- Closes the left side of a robot's elbow over four motors and their leads, and carries equipment outside. X runs forward along the forearm from the elbow axis, Y left, Z up.
- The housing's rim is a 5 mm wall in the plane Y = 66 + 0.325 X. A 1 mm rubber seal lies between.
- Inside: a motor 80 square at X −110, Z −6 ends at Y 136, and its plugs need 25 mm more. The other motors end at Y 104.
- Outside: a carrier plate at Y 131 on four points, X 90 and 122, Z −42 and 2; another at Y 171 on two, X −30, Z 25 and −35. Together about 2 kg.
- A lamp with an M12 x 1.5 thread stands on top, at X −72, Y 142, Z 116.
- A cable grommet for a 25 mm hole at X 45, Z 50.
- IP54, cement dust, fast swings; 800 a year.

Only one motor reaches far out, so the cover has two levels. Most of its face lies at Y 124, and a bulge over the rear motor rises to Y 168. With a 5 mm wall that leaves 27 mm behind the motor for its plugs.

The double-curved shell with bosses is a casting, in A356 because it rides on the elbow. Sand-cast, it needs machining only at the seam, the pads and the holes.

The slanted seam makes the cover deep at the rear and shallow in front, so the motors are open to the hand once it is off. Seven M5 screws close it. Their heads sit in flutes cut into the shell, on 7 mm of metal, so the screws stay short and nothing stands out.

The carriers' pads are backed by bosses inside, which keep the M5 holes blind and the dust out. The lamp has a boss of its own, open below for its lead. Alone, this boss would stand only 4 mm off the face at Y 124 for more than 30 mm of its height, and so thin a tongue of sand would break off or burn in. So a web 30 mm wide, 1 mm more than the boss on each side, joins it to that face and to the face's rounded upper edge; beside one narrower than the boss, sand would stay caught under the boss's flanks as the pattern is drawn. The web is hollow, with 6 mm sides: solid, it would be 15 mm thick beside a 5 mm wall, and would freeze last and turn porous. Where boss and web rise above the shell's upper side, the mould's parting steps out to the boss's middle.

The part in CadQuery (millimetres):

```python
"""Elbow cover."""

import math
import cadquery as cq


class Cut:
    def __init__(self, way, level, spots, steps):  # the tool comes from way; steps are (diameter, depth under level)
        self.way, self.level, self.spots, self.steps = way, level, spots, steps


PITCH = {3: 0.5, 4: 0.7, 5: 0.8, 6: 1, 8: 1.25, 10: 1.5, 12: 1.5, 16: 2}  # M12 is the lamp's fine thread
CLEARANCE = {3: 3.4, 4: 4.5, 5: 5.5, 6: 6.6, 8: 9, 10: 11, 16: 18}


def polar(radius, angle, centre=(0, 0)):
    return centre[0] + radius * math.cos(math.radians(angle)), centre[1] + radius * math.sin(math.radians(angle))


def ring(radius, angles, centre=(0, 0)):
    return [polar(radius, angle, centre) for angle in angles]


def grid(us, vs):
    return [(u, v) for u in us for v in vs]


def drilled(way, level, spots, diameter, depth):
    return Cut(way, level, spots, [(diameter, depth)])


def tapped(way, level, spots, size, depth):
    return Cut(way, level, spots, [(size, depth), (size - PITCH[size], depth + 2 * PITCH[size])])


GASKET = 1
SMALL_BLEND = 3
LEAD_HOLE = 25
ELBOW_SIDE = [(126, 84, 20), (0, 0, 108), (-95, 18, 85), (-80, -58, 72), (80, -110, 20), (126, -105, 20)]
ELBOW_SECTION = [(0, 0, 77), (-22, 70, 42), (-12, -122, 12), (200, 100, 12), (200, -122, 12)]
ELBOW_PLAN = [(-125, -12, 56), (-172, 200, 12), (200, 200, 12), (200, -75, 12), (-60, -70, 12)]
ELBOW_RIGHT, ELBOW_LEFT, ELBOW_WALL = -80, 124, 5
BULGE, BULGE_FACE = [(-12, 42, 18), (-12, -110, 18), (-80, -58, 70), (-127, 10, 50)], 168
BULGE_SECTION = [(30, -120, 12), (118, -120, 12), (160, -62, 12), (160, 80, 12), (30, 80, 12)]
SEAM_Y, SEAM_SLANT, SEAM_SEAT = 66, 18, 8
SEAM_SCREWS = [(112, -118), (12, -122), (-100, -120), (-181, 12), (-95, 95), (12, 99), (112, 96)]
BOX_SCREWS, BOX_SEAT = grid((90, 122), (-42, 2)), 131
COIL_SCREWS, COIL_SEAT = [(-30, 25), (-30, -35)], 171
LAMP_AT, LAMP_SEAT = (-72, 142), 116
LAMP_WEB, LAMP_HOLLOW = [(*LAMP_AT, 15), (-84, 111, 3), (-60, 111, 3)], [(*LAMP_AT, 9), (LAMP_AT[0], 111, 9)]  # the web joins the lamp's boss to the shell
USER_HOLE_AT = (45, 50)
ELBOW_COVER_CUTS = [
    drilled("-S", GASKET, SEAM_SCREWS, CLEARANCE[5], SEAM_SEAT),
    tapped("+Y", BOX_SEAT, BOX_SCREWS, 5, 9),
    tapped("+Y", COIL_SEAT, COIL_SCREWS, 5, 9),
    tapped("+Z", LAMP_SEAT, [LAMP_AT], 12, 14),
]
SEAM = cq.Plane(origin=(0, SEAM_Y, 0), xDir=(*polar(1, SEAM_SLANT), 0), normal=(*polar(1, SEAM_SLANT - 90), 0))
SIDES = {"X": (cq.Plane.named("YZ"), 1), "Y": (cq.Plane.named("XZ"), -1), "Z": (cq.Plane.named("XY"), 1), "S": (SEAM, -1)}  # S runs square to the seam


def across(axis, level):
    """The workplane across an axis at that coordinate."""
    plane, sense = SIDES[axis]
    return cq.Workplane(plane).workplane(offset=sense * level)


def boss(axis, circles, start, end, grow=0):
    """A band drawn round the circles, extruded from start to end along the axis."""
    outmost = [max(circles, key=lambda c: c[0] * u + c[1] * v + c[2]) for u, v in ring(1, [k / 2 + 0.1 for k in range(720)])]
    rim = [circle for circle, before in zip(outmost, outmost[-1:] + outmost) if circle != before]
    leaves = [math.degrees(math.atan2(b[1] - a[1], b[0] - a[0]) - math.acos((a[2] - b[2]) / math.dist(a[:2], b[:2]))) for a, b in zip(rim, rim[1:] + rim)]
    outline = across(axis, start).moveTo(*polar(rim[0][2] + grow, leaves[-1], rim[0]))
    for circle, after, begin, leave in zip(rim, rim[1:] + rim, leaves[-1:] + leaves, leaves):
        middle = begin + (leave - begin) % 360 / 2
        outline = outline.threePointArc(*ring(circle[2] + grow, (middle, leave), circle))
        outline = outline.lineTo(*polar(after[2] + grow, leave, after))
    return outline.close().extrude(SIDES[axis][1] * (end - start))


def studs(axis, spots, radius, start, end):
    return across(axis, start).pushPoints(spots).circle(radius).extrude(SIDES[axis][1] * (end - start))


def machine(body, cuts):
    """Drills and taps the listed holes."""
    for cut in cuts:
        sense = SIDES[cut.way[1]][1]
        inward = -sense if cut.way[0] == "+" else sense
        points, top = [(0, 0)], 0
        for diameter, depth in cut.steps:
            points += [(diameter / 2, inward * top), (diameter / 2, inward * depth)]
            top = depth
        point = diameter / 2 * math.tan(math.radians(20))
        points.append((0, inward * (top + point)))
        tool = cq.Workplane("XZ").polyline(points).close().revolve(360, (0, 0, 0), (0, 1, 0)).val()
        body = body.cut(across(cut.way[1], cut.level).pushPoints(cut.spots).eachpoint(lambda place: tool.moved(place), True))
    return body


def elbow_skin(wall):
    """Housing and cover as one body, or with a wall the room in them."""
    bulge = (
        boss("Y", BULGE, SEAM_Y, BULGE_FACE - wall, grow=-wall)
        .faces(">Y").edges().fillet(14 - wall)
        .intersect(boss("X", BULGE_SECTION, -200, 200, grow=-wall))
    )
    return (
        boss("Y", ELBOW_SIDE, ELBOW_RIGHT, ELBOW_LEFT - wall, grow=-wall)
        .faces(">Y").edges().fillet(12 - wall)
        .intersect(boss("X", ELBOW_SECTION, -200, 200, grow=-wall))
        .intersect(boss("Z", ELBOW_PLAN, -200, 200, grow=-wall))
        .union(bulge)
    )


def elbow_cover_casting():
    flutes = [[(u, v, 6), (u * 1.2, v, 7) if abs(v) < 50 else (u, v * 1.2, 7)] for u, v in SEAM_SCREWS]
    room = elbow_skin(ELBOW_WALL)
    for flute in flutes:
        room = room.cut(boss("S", flute, -5, 200, grow=4))
    for spots, seat in ((BOX_SCREWS, BOX_SEAT), (COIL_SCREWS, COIL_SEAT)):  # their holes stay blind
        room = room.cut(studs("Y", spots, 6, seat, seat - 15).faces("<Y").edges().fillet(2))

    # the lamp's boss stands on the bulge's flat top, at z = 60
    x, y = LAMP_AT
    lamp_foot = cq.selectors.BoxSelector((x - 15, y - 15, 57), (x + 15, y + 15, 63), boundingbox=True)
    cover = (
        elbow_skin(0)
        .union(studs("Z", [LAMP_AT], 14, 50, LAMP_SEAT))
        .edges(lamp_foot).fillet(SMALL_BLEND)
        .union(boss("Z", LAMP_WEB, 50, LAMP_SEAT - 10))  # leaves no thin gap for the moulding sand
        .union(studs("Y", BOX_SCREWS, 9, ELBOW_LEFT - 2, BOX_SEAT))
        .union(studs("Y", COIL_SCREWS, 9, BULGE_FACE - 2, COIL_SEAT))
        .cut(room)
        .cut(studs("Z", [LAMP_AT], 8, 40, LAMP_SEAT - 10))
        .cut(boss("Z", LAMP_HOLLOW, 40, LAMP_SEAT - 18))  # keeps the web's walls near the shell's
        .cut(studs("Y", [USER_HOLE_AT], LEAD_HOLE / 2, ELBOW_LEFT, ELBOW_LEFT - ELBOW_WALL - 1))
        .cut(across("S", GASKET).rect(1000, 1000).extrude(400))  # the housing's side of the seam
    )
    for flute in flutes:
        cover = cover.cut(boss("S", flute, SEAM_SEAT, 200))
    return cover


casting = elbow_cover_casting()

result = machine(casting, ELBOW_COVER_CUTS)
```
